This is the inner face of an insulated outdoor door leaf, glued to a foam core with a separate outer face. The leaf needs 200 a year.

Measure x from the leaf's hinged edge and z from its mid-height. The finished sandwich is 50 mm thick and sits in edging channels, whose inner walls are at x = 27 and 1,133 and z = ±973. The core is sawn to suit the faces.

Screws of 5.5 mm for hinges and an earth strap come through the edging, and their points enter the panel at x = 48, z = ±14, ±736, ±764 and 830.

Fittings are held by 4 mm blind rivets: a stay bracket at (145, -908.5) and (175, -908.5), and two bolts at (1,028, 820), (1,062, 910), (1,062, -820) and (1,028, -910).

Wind presses or sucks with 0.7 kPa over the 2 m height. The air inside can be damp.

In a glued sandwich the faces carry the bending and the core keeps them apart, so this sheet can be thin. I use 0.6 mm. With two such faces 49.4 mm apart, a metre of width sees 350 Nm from the wind, and the stress is 350,000 / (0.6 x 49.4 x 1,000) = 12 MPa.

Galvanised steel with a thin polyester coat suits the damp air. The sheet measures 1,105 x 1,945 mm, which leaves 0.5 mm to the edging on every side, so the frame closes without forcing.

All holes are laser-cut with the outline. The seven screw points get 6 mm holes, so that the screws bite in the edging and don't jack the thin sheet away from it. The six rivet holes are 4.2 mm and grip on the sheet itself. The piece stays flat.

CAD program (build123d, mm):

```python
"""MV left lining. It lies flat on its room side, with the core's side up: x runs from the leaf's hinged edge, and the brief's z runs along Y."""

from collections import namedtuple
from build123d import *

def span(size, middle=0):
    return middle - size / 2, middle + size / 2


def row(count, pitch, middle=0):
    return [middle + (k - (count - 1) / 2) * pitch for k in range(count)]


def grid(us, vs):
    return [(u, v) for u in us for v in vs]


SIDES = (-1, 1)
THROUGH = 6000  # longer than any piece
TAPPING_CLEAR = 6
RIVET_HOLE = 4.2
PLAY = 0.5  # between the sheet and the edging, and between the stay and its bracket
LENGTH = 4600
DEPTH = 2400
POST_XS = (-470, 985)
POST_SHOWN, CORNER_SHOWN, LAP = 60, 85, 20
LEAF_H, LEAF_Z = 2000, 1100
EDGE_W = 45
EDGE_T = 2
BEAD_W = 27
PANEL_T = 50
SKIN_T = 0.6
MEETING_SHOWN = 15
LOCK_IN, LOCK_Z = 105, -40
RIVET_IN, RAIL_RIVET_IN, STILE_RIVET_ZS = 38, 60, (*span(1890), LOCK_Z)
LOUVRE_W = 405
LOUVRE_H = 240
LOUVRE_Z = -700
LOUVRE_RIM = 37
Leaf = namedtuple("Leaf", "kind width louvre sign", defaults=(False, None))
LEAVES = {
    "LV left": Leaf("passive", 750),
    "LV right": Leaf("active", 965, True, "Room plate"),
    "TR left": Leaf("passive", 525, True, "Room plate"),
    "TR right": Leaf("active", 870, True, "Warning plate"),
    "MV wall": Leaf("fixed", 1200),
    "MV left": Leaf("passive", DEPTH / 2 - CORNER_SHOWN, False, "Room plate"),
    "MV right": Leaf("active", DEPTH / 2 - CORNER_SHOWN, False, "Warning plate"),
    "LV wall": Leaf("fixed", LENGTH / 2 - CORNER_SHOWN + POST_XS[0] - POST_SHOWN / 2),
    "TR wall": Leaf("fixed", POST_XS[1] - POST_XS[0] - POST_SHOWN),
    "End wall": Leaf("fixed", DEPTH - 2 * CORNER_SHOWN),
}
HINGE_ZS = row(3, 750)
EDGE_SCREW_IN = 48
HINGE_SCREW_ZS = span(28)
STRAP_Z = 830
CLEAT_ZS = span(1200)
STAY_DOOR = (160, 80)
STAY_Z = 172
STAY_T = 4
BRACKET_RIVETS = grid(span(30), [15])
SHOOT_IN = 70
SHOOT_Z = 865
SHOOT_RIVETS = [(-17, -45), (17, 45)]
CYLINDER_Z = -42
CYLINDER_HOLE = 24
SPINDLE_HOLE = 20
LOCK_SCREWS = [(-27, 83.5), (27, -83.5)]
GUIDE_Z = 968
GUIDE_SCREWS = grid(span(32), [18])
X, Y, Z = Vector(1, 0, 0), Vector(0, 1, 0), Vector(0, 0, 1)
ACROSS = {"X": (Plane.YZ, X), "Y": (Plane.XZ, Y), "Z": (Plane.XY, Z)}
CENTRE = [(0, 0)]


def pattern(sketch, points):
    return Sketch([Pos(*point) * sketch.face() for point in points])


def circles(points, d):
    with BuildSketch(mode=Mode.PRIVATE) as sketch:
        Circle(d / 2)
    return pattern(sketch, points)


def rectangles(points, width, height, radius=0):
    with BuildSketch(mode=Mode.PRIVATE) as sketch:
        RectangleRounded(width, height, radius) if radius else Rectangle(width, height)
    return pattern(sketch, points)


def pad(axis, sketch, start, end, mode=Mode.ADD):
    """Extrudes a sketch along an axis. Its coordinates are (y, z) for X, (x, z) for Y and (x, y) for Z."""
    plane, way = ACROSS[axis]
    extrude(Pos(way * min(start, end)) * (plane * sketch), amount=abs(end - start), dir=way, mode=mode)


def pocket(axis, sketch, start=-THROUGH, end=THROUGH):
    pad(axis, sketch, start, end, Mode.SUBTRACT)


def drill(axis, points, d, start=-THROUGH, end=THROUGH):
    pocket(axis, circles(points, d), start, end)


def block(xs, ys, zs, mode=Mode.ADD):
    with Locations((min(xs), min(ys), min(zs))):
        Box(*(abs(b - a) for a, b in (xs, ys, zs)), align=Align.MIN, mode=mode)


def green_middle(leaf):
    return (EDGE_W + leaf.width - (MEETING_SHOWN if leaf.kind == "passive" else EDGE_W)) / 2


def rail_rivet_xs(leaf):
    return RAIL_RIVET_IN, 2 * green_middle(leaf) - RAIL_RIVET_IN


def edging_rivets(leaf):
    stiles = grid((RIVET_IN, 2 * green_middle(leaf) - RIVET_IN), STILE_RIVET_ZS)
    return stiles + grid(rail_rivet_xs(leaf), span(LEAF_H - 2 * RIVET_IN))


def lining_fittings(leaf):
    """What is riveted to a leaf's inner skin: piece, x, z, 1 if upright or -1 if upside down, and its rivets."""
    stay_z = STAY_Z + STAY_T + PLAY - LEAF_Z
    fittings = {"fixed": [],
                "passive": [("Stay bracket", STAY_DOOR[0], stay_z, 1), *[("Shoot bolt case", leaf.width - SHOOT_IN, s * SHOOT_Z, s) for s in SIDES]],
                "active": [("Stay bracket", leaf.width - STAY_DOOR[0], stay_z, 1)]}
    return [(piece, x, z, up, [(x + up * dx, z + up * dz) for dx, dz in (SHOOT_RIVETS if piece == "Shoot bolt case" else BRACKET_RIVETS)])
            for piece, x, z, up in fittings[leaf.kind]]


def guide_screws():
    return [(LOCK_IN + dx, side * (GUIDE_Z - dz)) for side in SIDES for dx, dz in GUIDE_SCREWS]


def louvre_opening(layer):
    play, corner = (5, 7) if layer == "core" else (0.6, 0)
    return rectangles(CENTRE, *[size - 2 * (LOUVRE_RIM - EDGE_T) + play for size in (LOUVRE_W, LOUVRE_H)], corner)


def hinge_screw_zs():
    return [z + dz for z, dz in grid(HINGE_ZS, HINGE_SCREW_ZS)]


name = "MV left"
layer = "lining"

leaf = LEAVES[name]
right = leaf.width + LAP - EDGE_T if leaf.kind == "passive" else leaf.width - BEAD_W
with BuildPart() as p:
    block((BEAD_W + PLAY, right - PLAY), span(LEAF_H - 2 * (BEAD_W + PLAY)), (0, PANEL_T - 2 * SKIN_T if layer == "core" else SKIN_T))
    if leaf.louvre:
        pocket("Z", Pos(green_middle(leaf), LOUVRE_Z) * louvre_opening(layer))
    if leaf.kind == "active":
        drill("Z", [(LOCK_IN, LOCK_Z)], SPINDLE_HOLE)
        drill("Z", [(LOCK_IN, LOCK_Z + CYLINDER_Z)], CYLINDER_HOLE)
        drill("Z", [(LOCK_IN + x, LOCK_Z + z) for x, z in LOCK_SCREWS], TAPPING_CLEAR)
    if layer == "skin":
        drill("Z", edging_rivets(leaf), RIVET_HOLE)
    if layer == "lining":
        for *_, rivets in lining_fittings(leaf):
            drill("Z", rivets, RIVET_HOLE)
    if layer != "skin":
        xs = {"passive": [EDGE_SCREW_IN], "active": [leaf.width - EDGE_SCREW_IN], "fixed": [EDGE_SCREW_IN, leaf.width - EDGE_SCREW_IN]}
        drill("Z", grid(xs[leaf.kind], CLEAT_ZS if leaf.kind == "fixed" else [*hinge_screw_zs(), STRAP_Z]), TAPPING_CLEAR)
        if leaf.kind == "active":
            drill("Z", guide_screws(), TAPPING_CLEAR)

result = p.part
```
